- Holds one lens over one LED in a spot lamp, centred within 0.2 mm. Four to a lamp: 800,000 a year.
- Datum: the circuit board it stands on, LED on the axis.
- LED: body 8 mm across, 2.5 mm tall. Two flat leads run out to 7.25 mm on opposite sides, within 2 mm of a common diameter, and are soldered to the board.
- Lens: foot 8 mm across, from 2.6 to 3.3 mm up. Rim 20 mm across, underside at 10.7 mm.
- The lens's bowl must touch nothing. Its radius is 5.3 mm at height 4.9, 6.3 at 6.6, 7.1 at 8.5 and 8 at the rim.
- A pad under the rim, 4.5 mm wide and 3 mm tall, reaches out to 10.3 mm, square to the leads.
- A plate presses the rim down with up to 46 N.
- Next holder's axis: 21.2 mm away.
- Board at about 70 °C.

Centring is the main job, so one bore of 8.15 mm takes both the LED's body and the lens's foot. Each has 0.075 mm of play to a side, which puts the lens 0.15 mm off at worst.

Above the bore, the inside opens as a cone and leaves about 0.5 mm of air round the bowl. The rim lies on a ring 1.2 mm wide at 10.7 mm, and the outside stays within 20 mm, clear of the next holder.

Two arches, 5.6 mm wide and 2 mm high, clear the leads and their solder. They leave about 16 mm² of foot, so 46 N gives 3 MPa, little for polycarbonate at 70 °C. A notch takes the lens's pad, with 0.3 mm to spare below it.

At 800,000 a year it is injection moulded, four at a shot. Arches and notch have 5 degrees of draft and open along the axis, so the tool needs no slides.

The model, in FreeCAD:

```python
"""Lens holder. A cup that stands on the board and carries the lens's rim. One bore takes the LED's body and the lens's foot."""

import math

import FreeCAD as App
import Part
from FreeCAD import Vector

PLATE_T = 1.2
PLATE_Z = -0.3
FLOOR_Z = 14.5
FILM_T = 0.1
LED_BOARD_T = 1.6
LED_D = 8
LED_H = 2.5
LED_Z = FLOOR_Z - FILM_T - LED_BOARD_T
LENS_D = 20
LENS_RIM_T = 1.2
FOOT_GAP = 0.1
GATE_PAD_W = 4.5
GATE_PAD_H = 3
LENS_Z = LED_Z - LED_H - FOOT_GAP
LENS_RIM_Z = LENS_Z - PLATE_Z - PLATE_T - LENS_RIM_T
SLEEVE_D, SLEEVE_H, HOLDER_WALL, HOLDER_LEDGE = LED_D + 0.15, 3.2, 1.2, (5.4, 3.6)
ARCH_W, ARCH_H, NOTCH_DRAFT = 5.6, 2, 5
HOLDER_H = LED_H + FOOT_GAP + LENS_RIM_Z
HOLDER_OUTSIDE = (SLEEVE_D / 2 + HOLDER_WALL, 0), (LENS_D / 2 - 0.05, HOLDER_H - HOLDER_WALL), (LENS_D / 2, HOLDER_H)
EDGE = 0.3


def xz_face(points):
    """A face in the XZ plane from its corners."""
    corners = [Vector(x, 0, z) for x, z in points]
    return Part.Face(Part.makePolygon(corners + corners[:1]))


def notch_profile(width, z, height, draft):
    """A trapezoid that stands on z. A positive draft narrows it upwards."""
    bottom = width / 2
    top = bottom - height * math.tan(math.radians(draft))
    return xz_face([(-bottom, z), (bottom, z), (top, z + height), (-top, z + height)])


r = SLEEVE_D / 2
holder = xz_face(
    [*HOLDER_OUTSIDE, (LENS_D / 2 - HOLDER_WALL, HOLDER_H), HOLDER_LEDGE, (r, SLEEVE_H), (r, 0)]
).revolve(Vector(0, 0, 0), Vector(0, 0, 1), 360)
# the bore's lead-in, turned so that its seam falls in an arch
lead_in = Part.makeCone(r + EDGE, r - EDGE, 2 * EDGE).rotated(Vector(0, 0, 0), Vector(0, 0, 1), 90)
# arches over the LED's leads
arches = (
    notch_profile(ARCH_W, 0, ARCH_H, NOTCH_DRAFT)
    .translated(Vector(0, -LENS_D / 2, 0))
    .extrude(Vector(0, LENS_D, 0))
)
# a notch for the lens's pad
notch = (
    notch_profile(GATE_PAD_W + EDGE, HOLDER_H - GATE_PAD_H - EDGE, HOLDER_H, -NOTCH_DRAFT)
    .rotated(Vector(0, 0, 0), Vector(0, 0, 1), 90)
    .extrude(Vector(LENS_D, 0, 0))
)

result = holder.cut(lead_in).cut(arches).cut(notch)
Part.show(result)
```
